A servo motor's encoder sits behind its rear shield and needs a housing that also carries the feedback receptacle. The datum is this part's sealing face, with distances measured rearward and heights from the shaft axis.

- The shield has a round pilot, 87 mm across, which reaches 2.2 mm past the datum, and blind M3 threads on a 104 mm circle on the diagonals.
- A flat gasket, 87.5 to 114 mm across, lies at the datum.
- Inside, the encoder and its mounting are 67 mm across, and a wire loop reaches 46 mm back.
- The receptacle faces up. Its 39 mm square plate is centred 25 mm behind the datum on a gasket seated 87 mm above the axis. Its M3 screws stand on a 30 mm square, and its tail, 26 mm across, hangs 10 mm down.
- Stay inside the shield's 178 mm square.
- Coolant spray, IP65; the encoder runs near 100 °C, so heat should get out.
- 3,000 a year.

A round cup with a square tower on its side has thin walls and two rooms at right angles. That suits a die casting, and 3,000 a year can carry the die. A slide cores the tower from above. The cup's wall is about 3 mm, and the part is 53 mm deep, which leaves about 4 mm over the wire loop.

Four lugs, 11 mm high, take the M3 screws. Their inner sides stand 0.3 mm off the shield's pilot and so centre the cover. Each lug is cored from below, and a notch above it lets the screwdriver in.

The tower's threads are blind, 8 mm of thread in a 10 mm hole, so no water follows a screw inside. Bosses in the tower's corners carry them and leave the middle free for the tail and wires. Fins 3.6 mm thick at a pitch of 8 mm add surface for cooling. They run along the die's draw, so they need no slide of their own.

CAD program (FreeCAD, mm):

```python
"""Encoder cover. Origin on the gasket face, on the shaft axis; z runs rearward, and the tower points to +y, which is up on the motor."""

import math
import FreeCAD as App
import Part
from FreeCAD import Vector

FLANGE_T = 18
DIAGONALS = (45, 135, 225, 315)
DRAFT = 1
CORE_DRAFT = 2
STOCK = 0.5
TAP_DRILL = {3: 2.5, 4: 3.3, 5: 4.2, 8: 6.8}
CLEAR = {2: 2.2, 3: 3.4, 4: 4.5, 5: 5.5, 8: 9}
HOUSING_L = 259
SHIELD_AT = FLANGE_T + HOUSING_L
SHIELD_T = 15
SHIELD_BACK = SHIELD_AT + SHIELD_T
GASKET_SQUEEZED = 0.8
BODY_L = 346
COVER_AT = SHIELD_BACK + GASKET_SQUEEZED
COVER_H = BODY_L - COVER_AT
COVER_D, COVER_FLAT_D, COVER_DOME_R, COVER_WALL = 107.5, 75, 117, 3
COVER_RING_D, COVER_RING_T = 115, 4
FIN_PITCH, FIN_T, FIN_TIPS = 8, 3.6, (57.6, 57.2, 56, 54, 50.8)
COVER_CIRCLE, COVER_NOTCH_R, COVER_LUG_D, COVER_LUG_H = 104, 5.2, 112, 11
NOTCH_FLANK, NOTCH_BLEND = 33.5, 4  # each notch opens out into the two fins beside it
LUG_CORE_D, LUG_CORE_H = 5, 6
TOWER_W, TOWER_TOP, TOWER_BOSS_R, TOWER_EDGE = 42, 87, 3.1, 1
SOCKET_THREAD_L, SOCKET_DRILL_L = 8, 10  # blind, so no water follows a screw
SIGNAL_AT = COVER_AT + COVER_RING_T + TOWER_W / 2
SIGNAL_SCREWS = 30

ORIGIN = Vector(0, 0, 0)
Z = Vector(0, 0, 1)
ROOT = COVER_D / 2 - 12


def polar(radius, angle):
    return Vector(radius * math.cos(math.radians(angle)), radius * math.sin(math.radians(angle)), 0)


def on_circle(diameter, angles):
    return [polar(diameter / 2, a) for a in angles]


def on_square(side):
    return [Vector(x * side / 2, y * side / 2, 0) for x, y in ((1, 1), (-1, 1), (-1, -1), (1, -1))]


def lean(depth, angle=CORE_DRAFT):
    """How far a drafted wall moves sideways over that depth."""
    return depth * math.tan(math.radians(angle))


def outline(arcs, inset, z):
    """A closed wire of arcs (x, y, radius, from, to) and the lines between them, moved in by the inset.

    The angles are those of the outward normal; a hollow arc has a negative radius.
    """
    curves = [[Vector(x, y, z) + polar(r - inset, t) for t in (a, (a + b) / 2, b)] for x, y, r, a, b in arcs]
    edges = []
    for points, following in zip(curves, curves[1:] + curves[:1]):
        edges.append(Part.Arc(*points).toShape())
        if points[2].distanceToPoint(following[0]) > 1e-5:
            edges.append(Part.LineSegment(points[2], following[0]).toShape())
    return Part.Wire(edges)


def drafted(arcs, start, depth, angle):
    """A prism on that outline from z = start upward, narrower at its top."""
    return Part.makeLoft([outline(arcs, 0, start), outline(arcs, lean(depth, angle), start + depth)], True, True)


def rounded(x, y, width, height, r):
    """The outline of a rectangle with round corners, centred on x, y."""
    dx, dy = width / 2 - r, height / 2 - r
    return [(x + dx, y + dy, r, 0, 90), (x - dx, y + dy, r, 90, 180), (x - dx, y - dy, r, 180, 270), (x + dx, y - dy, r, 270, 360)]


def ridge(width, height, angle, near, far):
    """A block on the parting from y = near to y = far, with drafted sides."""
    low, high = width / 2, width / 2 - lean(height, angle)
    z = COVER_RING_T
    points = [Vector(-low, near, z), Vector(low, near, z), Vector(high, near, z + height), Vector(-high, near, z + height)]
    return Part.Face(Part.makePolygon(points + points[:1])).extrude(Vector(0, far - near, 0))


def cone(diameter, start, end, draft=CORE_DRAFT):
    """A drafted boss or cored hole, of that diameter at z = start and narrower at z = end."""
    depth = abs(end - start)
    way = Vector(0, 0, 1 if end > start else -1)
    return Part.makeCone(diameter / 2, diameter / 2 - lean(depth, draft), depth, Vector(0, 0, start), way)


def tapped(d, thread_l, drill_l):
    """A blind tapped hole along z: the thread at its major diameter, then the tap drill and its point."""
    r = TAP_DRILL[d] / 2
    drill = Part.makeCylinder(r, drill_l)
    point = Part.makeCone(r, 0, 0.6 * r, Vector(0, 0, drill_l))
    return Part.makeCylinder(d / 2, thread_l).multiFuse([drill, point]).removeSplitter()


def dome(inset, radius):
    """All that lies under the cover's flat end and its dome, or under their inside."""
    top = COVER_H - inset
    centre = COVER_H - math.sqrt(COVER_DOME_R**2 - (COVER_FLAT_D / 2) ** 2)
    ball = Part.makeSphere(COVER_DOME_R - inset, Vector(0, 0, centre))
    return ball.common(Part.makeCylinder(radius, top + 1, Vector(0, 0, -1)))


def screw_tube_room(width, screws, boss):
    """The inside of the tower: a square, less a boss in each corner."""
    r = (width - screws) / 2 - 0.5
    end, side, s = width / 2 - r, screws / 2 - boss - r, screws / 2
    quarter = [(end, side, r, 0, 90), (s, s, -boss, 90, 0), (side, end, r, 0, 90)]
    arcs = []
    for _ in range(4):
        arcs += quarter
        quarter = [(-y, x, radius, a + 90, b + 90) for x, y, radius, a, b in quarter]
    return arcs


# on the tower's end, with z running down into it
TOWER = App.Placement(Vector(0, TOWER_TOP, SIGNAL_AT - COVER_AT), App.Rotation(Vector(1, 0, 0), 90))


def cup_room():
    room = cone(COVER_D - 2 * COVER_WALL + 0.8, -STOCK, COVER_H, 1.5)
    # cores out the feet of the tower's bosses
    feet = drafted(rounded(0, COVER_D / 2 - 12, TOWER_W - 2 * COVER_WALL, 20, 2), -STOCK, COVER_H, 1.5)
    room = room.fuse(feet).removeSplitter().common(dome(COVER_WALL, COVER_D))
    post = cone(2 * (COVER_NOTCH_R + COVER_WALL + lean(COVER_H, 1.5)), COVER_H, -1, 1.5)
    return room.cut([post.translated(p) for p in on_circle(COVER_CIRCLE, DIAGONALS)]).removeSplitter()


def tower_room():
    arcs = screw_tube_room(TOWER_W - 2 * COVER_WALL - 1, SIGNAL_SCREWS, TOWER_BOSS_R)
    return drafted(arcs, 0, TOWER_TOP - (COVER_D / 2 - 10), 1.6).transformed(TOWER.toMatrix())


def blended_tower(block):
    """Rounds the edges that stand clear of the cup and of the parting."""
    edges = [e for e in block.Edges if e.CenterOfMass.y > COVER_D / 2 and e.CenterOfMass.z > COVER_RING_T + 1]
    return block.makeFillet(TOWER_EDGE, edges)


def cover_notch():
    c = polar(COVER_CIRCLE / 2, 45).x
    reach = COVER_NOTCH_R + NOTCH_BLEND
    turn = math.degrees(math.acos((NOTCH_FLANK - NOTCH_BLEND - c) / reach))
    blend = Vector(c, c, 0) + polar(reach, turn)
    near, far = NOTCH_FLANK + 1, NOTCH_FLANK + COVER_D / 4 - 1  # the outer corners are clear of the cover
    return [
        (far, near, 1, 270, 360),
        (far, far, 1, 0, 90),
        (near, far, 1, 90, 180),
        (blend.x, blend.y, -NOTCH_BLEND, 180, turn),
        (c, c, COVER_NOTCH_R, turn, 450 - turn),
        (blend.y, blend.x, -NOTCH_BLEND, 450 - turn, 270),
    ]


def leaning_fin():
    """The fin beside the tower, joined to the rib by which it leans on it."""
    tip = FIN_TIPS[3]
    middle = (ROOT + tip) / 2
    r, corner = FIN_T / 2, 1.5
    crease = 0.02  # radius where the two round ends meet
    fin_x, fin_y = 3 * FIN_PITCH, (tip - ROOT) / 2 - r
    rib_x, half_w = TOWER_W / 2 + 0.5, (FIN_T + 2) / 2 - corner
    rib_y = (tip - ROOT - 0.4) / 2 - corner
    a = Vector(rib_x + half_w, rib_y, 0)
    b = Vector(fin_x, fin_y, 0)
    span = (b - a).Length
    p, q = corner + crease, r + crease
    rib_turn = math.degrees(math.atan2(b.y - a.y, b.x - a.x) + math.acos((span**2 + p**2 - q**2) / (2 * span * p)))
    v = a + polar(p, rib_turn)
    fin_turn = math.degrees(math.atan2(v.y - b.y, v.x - b.x))
    return [
        (b.x, middle + b.y, r, 0, fin_turn),
        (v.x, middle + v.y, -crease, fin_turn, rib_turn),
        (a.x, middle + a.y, corner, rib_turn, 90),
        (rib_x - half_w, middle + rib_y, corner, 90, 180),
        (rib_x - half_w, middle - rib_y, corner, 180, 270),
        (a.x, middle - a.y, corner, 270, 360 - rib_turn),
        (v.x, middle - v.y, -crease, 360 - rib_turn, 360 - fin_turn),
        (b.x, middle - b.y, r, 360 - fin_turn, 360),
    ]


def cover_fins():
    fins = []
    r = FIN_T / 2
    for k in range(1 - len(FIN_TIPS), len(FIN_TIPS)):
        tip, across = FIN_TIPS[abs(k)], k * FIN_PITCH
        # the tower and the fins that lean on it take the middle of the upper side
        sides = (0, 180, 270) if abs(across) < TOWER_W / 2 + FIN_PITCH else (0, 90, 180, 270)
        fin = drafted([(tip - r, across, r, -90, 90), (ROOT + r, across, r, 90, 270)], COVER_RING_T, COVER_H, DRAFT)
        fins += [fin.rotated(ORIGIN, Z, a) for a in sides]
    leaning = drafted(leaning_fin(), COVER_RING_T, COVER_H, DRAFT)  # the fins beside the tower lean on it
    return fins + [leaning, leaning.mirror(ORIGIN, Vector(1, 0, 0))]


def cover_casting():
    """As it leaves the die, which parts at the top of the base ring; a slide forms the tower's room."""
    casting = cone(COVER_D, COVER_RING_T, COVER_H + 1, DRAFT)
    casting = casting.multiFuse(cover_fins()).removeSplitter()
    casting = casting.common(dome(0, COVER_D))

    # notches for the screws
    notch = drafted(cover_notch(), COVER_LUG_H, COVER_H, -DRAFT)
    casting = casting.cut([notch.rotated(ORIGIN, Z, a) for a in (0, 90, 180, 270)])

    # their lugs
    lug = ridge(19, COVER_LUG_H - COVER_RING_T, CORE_DRAFT, COVER_CIRCLE / 2 - 8, COVER_CIRCLE / 2 + 8)
    lug = lug.common(cone(COVER_LUG_D, COVER_RING_T, COVER_LUG_H))
    casting = casting.multiFuse([lug.rotated(ORIGIN, Z, a - 90) for a in DIAGONALS]).removeSplitter()

    casting = casting.fuse(cone(COVER_RING_D, COVER_RING_T, -STOCK, 2.5)).removeSplitter()

    # tower
    tower = blended_tower(ridge(TOWER_W + 1, TOWER_W, 0.8, ROOT, TOWER_TOP))
    casting = casting.fuse(tower).removeSplitter()
    casting = casting.cut(cup_room()).cut(tower_room())

    # the lugs are cored from below
    core = cone(LUG_CORE_D, -STOCK, LUG_CORE_H, 4)
    return casting.cut([core.translated(p) for p in on_circle(COVER_CIRCLE, DIAGONALS)]).removeSplitter()


# the gasket face is machined
cover = cover_casting().cut(Part.makeBox(200, 200, 10, Vector(-100, -100, -10)))

hole = Part.makeCylinder(CLEAR[3] / 2, 3 * COVER_LUG_H, Vector(0, 0, -1.5 * COVER_LUG_H))
cover = cover.cut([hole.translated(p) for p in on_circle(COVER_CIRCLE, DIAGONALS)])

socket = tapped(3, SOCKET_THREAD_L, SOCKET_DRILL_L)
cover = cover.cut([socket.translated(p).transformed(TOWER.toMatrix()) for p in on_square(SIGNAL_SCREWS)])

result = cover.removeSplitter()
Part.show(result)
```
